Spent water, rust and paint flakes leave a crawler's cleaning head through this fitting, which turns the flow from straight up to level and forward.

It stands on a gasket, 1 mm thick, on an aluminium plate. The port there is 45 mm across; take its axis and the gasket's top as datum. Four M5 threads lie 40 mm to each side and 22 mm front and back. The vacuum hose has a cuff for a 66 mm spigot and comes in level, from the front. The hose, with a wall of up to 10 mm, must pass over a stud that stands 8 mm high, 70 mm in front of the axis. The crawler's body is an upright wall 42 mm behind it.

Suction reaches 20 kPa. The hose's weight hangs elsewhere, but operators will step on this. We build 60 crawlers a year, with one each.

Grit at speed, salt water and boots rule out plastic and thin tube. I cast it in 304 stainless steel by the lost-wax process. That forms the bend and its passage together, and a wax die for a piece this size suits 60 a year. Only the foot is milled and drilled.

The bore stays 45 mm all the way, like the port, so flakes find no step. The outside is an 80 mm ball where two bores meet, with a 60 mm neck below and the 66 mm spigot in front. No wall round the bore is under 7.5 mm.

The spigot's axis is 53 mm up. Its underside is then 20 mm up, which leaves 12 mm over the stud for the hose's wall. About 31 mm of it stands free of the ball, but underneath the neck reaches 30 mm forward and stops the cuff, which so goes on by 24 mm.

The foot is 98 x 74 x 9 mm, and its screws lie just outside the ball, so a key reaches them straight down. The ball's back is cut flat, 37 mm from the axis: it clears the body by 5 mm and gives the foundry a place to feed the metal.

CAD program (OpenSCAD, mm):

```openscad
/* Vacuum elbow. */

$fn = 144;
eps = 0.01;

SIDES = [-1, 1];                                   // left, right
CLEAR = 5.5;                                       // M5
SINK = [9.5, 5.2];                                 // M5 head: diameter, depth
PLATE_Z = 91;
PLATE_T = 8;
PLATE_TOP = PLATE_Z + PLATE_T;
ELBOW_Z = 153;
ELBOW_BALL = 80;
ELBOW_NECK = 60;
ELBOW_BORE = 45;
SPIGOT_D = 66;
SPIGOT_L = 54;
SPIGOT_R = 2;
ELBOW_FOOT = [98, 74, 9];
ELBOW_FOOT_R = 8;
NECK_R = 3;
GASKET_T = 1;
ELBOW_SCREWS = [for (a = SIDES, b = SIDES) [a * 40, b * 22]];
ELBOW_H = ELBOW_Z - PLATE_TOP - GASKET_T;

// Blind holes down from z.
module holes(places, z, d, depth) {
    for (p = places)
        translate([p[0], p[1], z - depth])
            cylinder(d = d, h = depth + eps);
}

module rounded(x, y, radius) {
    offset(r = radius)
        square([x - 2 * radius, y - 2 * radius], center = true);
}

module ball() {
    size = 2 * ELBOW_BALL;
    intersection() {
        rotate([90, 0, 0])
            sphere(d = ELBOW_BALL);
        // flat for the riser
        translate([-size / 2, ELBOW_FOOT[1] / 2 - size, -size / 2])
            cube(size);
    }
}

module spigot() {
    r = SPIGOT_D / 2;
    rotate([90, 0, 0])
        rotate_extrude()
            hull() {
                square([r, SPIGOT_L - SPIGOT_R]);
                square([r - SPIGOT_R, SPIGOT_L]);
                translate([r - SPIGOT_R, SPIGOT_L - SPIGOT_R])
                    circle(SPIGOT_R);
            }
}

// The neck flares into the top of the foot.
module neck() {
    r = ELBOW_NECK / 2;
    translate([0, 0, -ELBOW_H])
        rotate_extrude() {
            square([r, ELBOW_H]);
            translate([0, ELBOW_FOOT[2]])
                difference() {
                    translate([0, -eps])
                        square([r + NECK_R, NECK_R + eps]);
                    translate([r + NECK_R, NECK_R])
                        circle(NECK_R);
                }
        }
}

// Origin in the middle of the ball; the spigot points to -y.
module elbow_body() {
    ball();
    spigot();
    neck();
    translate([0, 0, -ELBOW_H])
        linear_extrude(ELBOW_FOOT[2])
            rounded(ELBOW_FOOT[0], ELBOW_FOOT[1], ELBOW_FOOT_R);
}

// The two bores, mitred where they meet.
module elbow_passages(beyond = 0) {
    r = ELBOW_BORE / 2;
    size = 200;
    // [turn of the bore, turn of the mitre, length]
    for (b = [[90, 45, SPIGOT_L], [180, 225, ELBOW_H]])
        intersection() {
            rotate([b[0], 0, 0])
                translate([0, 0, -2 * r])
                    cylinder(r = r, h = b[2] + 2 * r + beyond);
            rotate([b[1], 0, 0])
                translate([-size / 2, -size / 2, -eps])
                    cube(size);
        }
}

difference() {
    elbow_body();
    elbow_passages(1);
    holes(ELBOW_SCREWS, ELBOW_FOOT[2] - ELBOW_H, CLEAR, ELBOW_FOOT[2] + eps);
    holes(ELBOW_SCREWS, ELBOW_FOOT[2] - ELBOW_H, SINK[0], SINK[1]);
}
```
